Grip and quiet running are the job of this ring round a dog toy's wheel. Datum: the ring's middle plane on the wheel's axis.

- Drum, ABS: a seat of 46 mm radius with six cross ribs, 2 mm wide and 0.5 mm high.
- Rims of 47.45 mm radius stand on both sides, 7.15 mm from the middle plane. Below radius 47 mm each is undercut at 45°, 1 mm deep. One rim belongs to the drum; the other is added afterwards.
- Rolling radius: 48 mm.
- Load: two wheels share a 510 g toy. A wheel may get up to 0.06 N m before its clutch slips.
- Floors: wood, tile, short carpet.
- Dogs will pull at it with their teeth, so it must not come off or offer a loose edge.
- 200,000 a year.

Each wheel carries 2.5 N. At 0.06 N m it pushes with 0.06 / 0.048 = 1.25 N, so the ring needs friction of about 0.5. A soft TPE can give that on a clean floor where hard plastic would slip.

I mould it straight over the drum, in a grade that bonds to ABS. The material fills the drum's undercut on one side, and the tool gives it the same shape on the other for the rim added later. Each edge is thus a dovetail 1 mm deep under a rim. It also sets round the six ribs, which stop it from creeping round. A stretched-on band would leave edges for teeth to lift.

The ring is 2 mm thick and slightly crowned, from 47.85 mm radius at its edges to 48 mm in the middle. Two rows of 72 grooves, 1.2 mm wide and 0.5 mm deep, give it bite on carpet. Between the rows runs a plain spine 1.8 mm wide. It keeps the contact unbroken, so the wheel doesn't rattle on tile, and the tool parts along it.

The part in CadQuery (millimetres):

```python
"""Tread. The wheel's axis is z; the ring's middle plane lies at z = 15.25, and the drum's own rim is on the +z side."""

from math import radians, tan
import cadquery as cq

DRAFT = 0.7
WHEEL_R = 48
TREAD_FROM = 8.1
TREAD_W = 14.3
TREAD_EDGE_R = 47.85
GROOVES, GROOVE_W, GROOVE_DEEP, TREAD_SPINE = 72, 1.2, 0.5, 1.8
SEAT_R = 46
TREAD_KEYS = 6
DOVETAIL, DOVETAIL_R = 1, 47  # both edges of the tread reach under the rims


def block(xs, ys, start, end, draft=DRAFT):
    """A block, rib or pocket that spans xs and ys at start and widens by the draft toward end."""
    grow = abs(end - start) * tan(radians(draft))
    (x0, x1), (y0, y1) = sorted(xs), sorted(ys)
    wide_end = cq.Plane(origin=((x0 + x1) / 2, (y0 + y1) / 2, end), xDir=(1, 0, 0), normal=(0, 0, start - end))
    return cq.Workplane(wide_end).rect(x1 - x0 + 2 * grow, y1 - y0 + 2 * grow).extrude(abs(end - start), taper=draft)


def both(half):
    return -half, half


def seat_r(z):
    return SEAT_R - (TREAD_FROM + TREAD_W + DOVETAIL - z) * tan(radians(0.55))


def tread_key():
    """One of the ribs that key the tread."""
    return block((SEAT_R - 1, SEAT_R + 0.5), both(1), TREAD_FROM, TREAD_FROM + TREAD_W + DOVETAIL + 0.5, 0.55)


def ring_of(tool, count, start_angle=0):
    """Copies of the tool, evenly spaced around the wheel's axis."""
    shape = tool.val()
    return cq.Workplane("XY").polarArray(0, start_angle, 360, count).eachpoint(lambda loc: shape.moved(loc))


root, middle, end = TREAD_FROM - DOVETAIL, TREAD_FROM + TREAD_W / 2, TREAD_FROM + TREAD_W
tread = (
    cq.Workplane("XZ")
    .polyline([
        (seat_r(root), root), (seat_r(root) + 0.08, root), (DOVETAIL_R, TREAD_FROM), (TREAD_EDGE_R, TREAD_FROM),
        (WHEEL_R, middle), (TREAD_EDGE_R, end), (DOVETAIL_R, end), (SEAT_R, end + DOVETAIL),
    ])
    .close()
    .revolve(360, (0, 0, 0), (0, 1, 0))
)

# the keys sit midway between two grooves
tread = tread.cut(ring_of(tread_key(), TREAD_KEYS, 180 / GROOVES))

for side in (1, -1):
    groove = block((WHEEL_R - GROOVE_DEEP, WHEEL_R + 1), both(GROOVE_W / 2), middle + side * TREAD_SPINE / 2, middle + side * (TREAD_W / 2 + 0.5))
    tread = tread.cut(ring_of(groove, GROOVES))

result = tread
```
